An exhibition satellite rests on a stand through two lengthwise members in the floor of its thin-skinned body, 87 mm apart. Design this member. Positions count from its rear end.

- It joins a rear plate and a front deck, 220 mm apart. Each brings one M3 screw, on a line 4 mm above the skin's inner face, reaching up to 7 mm in.
- From below, through the skin, come M2.5 hinge screws at 171 and 197 mm, and M4 screws of the stand's saddle at 57 and 141 mm. The M4 screws reach 7.7 mm past the skin.
- From above, M4 screws at 29 and 84 mm hold a socket that spans both members.
- The socket brings a nose-down moment of 10 N m, shared by the two members.
- Dry indoor use, hidden from view; 12 a year.

All the screws meet this piece square to its sides or ends, so a square bar does the job with no shaping. The end screws lie 4 mm from the skin. An 8 mm bar puts them on its centre line while one side lies flat on the skin and the opposite side carries the socket.

It is 6061-T6 aluminium, sawn to 220 mm, then drilled and tapped in a jig. Eight millimetres gives the M4 screws nearly two diameters of thread and leaves 2 mm of metal on each side of them. The socket's moment puts 10 N m / 0.055 m / 2 = 91 N on a screw, which is little for that thread.

The cross holes go right through, so the tap has room and the same hole serves from above or below. Each end is drilled 12 mm and threaded M3 for 9 mm, 2 mm more than the longest screw needs. The front drilling stops well short of the hinge hole at 197 mm.

The model, in CadQuery:

```python
"""Keel."""

import cadquery as cq

DECK_FRONT, DECK_T = 45, 4
BUS_L = 220
BUS_FRONT = DECK_FRONT - DECK_T
BUS_REAR = BUS_FRONT - BUS_L
LONGERON = 8  # square bar
END_THREAD, END_DRILL = 9, 12  # M3 in each end of a longeron
HINGE_X = 5
FORK_SCREW = 13
PYLON_SCREWS = (-150, -95)
SADDLE_SCREWS = (-122, -38)
SOCKET_SCREWS = PYLON_SCREWS
PITCH = {1.6: 0.35, 2: 0.4, 2.5: 0.45, 3: 0.5, 4: 0.7, 5: 0.8, 6: 1}
DRILL_POINT = 0.3  # length of a 118 degree point, as a part of the drill's diameter
SIDES = (1, -1)
FORK_STATIONS = [HINGE_X + side * FORK_SCREW for side in SIDES]

LONGERON_HOLES = [(station, 2.5) for station in FORK_STATIONS]
KEEL_HOLES = LONGERON_HOLES + [(station, 4) for station in SADDLE_SCREWS + SOCKET_SCREWS]

tap_drill = 3 - PITCH[3]
tap_hole = (
    cq.Workplane("XY")
    .polyline([
        (0, 0),
        (0, 3 / 2),
        (END_THREAD, 3 / 2),
        (END_THREAD, tap_drill / 2),
        (END_DRILL, tap_drill / 2),
        (END_DRILL + DRILL_POINT * tap_drill, 0),
    ])
    .close()
    .revolve(360, (0, 0, 0), (1, 0, 0))
)

bar = (
    cq.Workplane("XY")
    .box(BUS_L, LONGERON, LONGERON, centered=(False, True, True))
    .cut(tap_hole)
    .cut(tap_hole.mirror("YZ").translate((BUS_L, 0, 0)))
)
for station, thread in KEEL_HOLES:
    bar = (
        bar.faces(">Z")
        .workplane(origin=(station - BUS_REAR, 0, 0))
        .hole(thread)
    )

result = bar
```
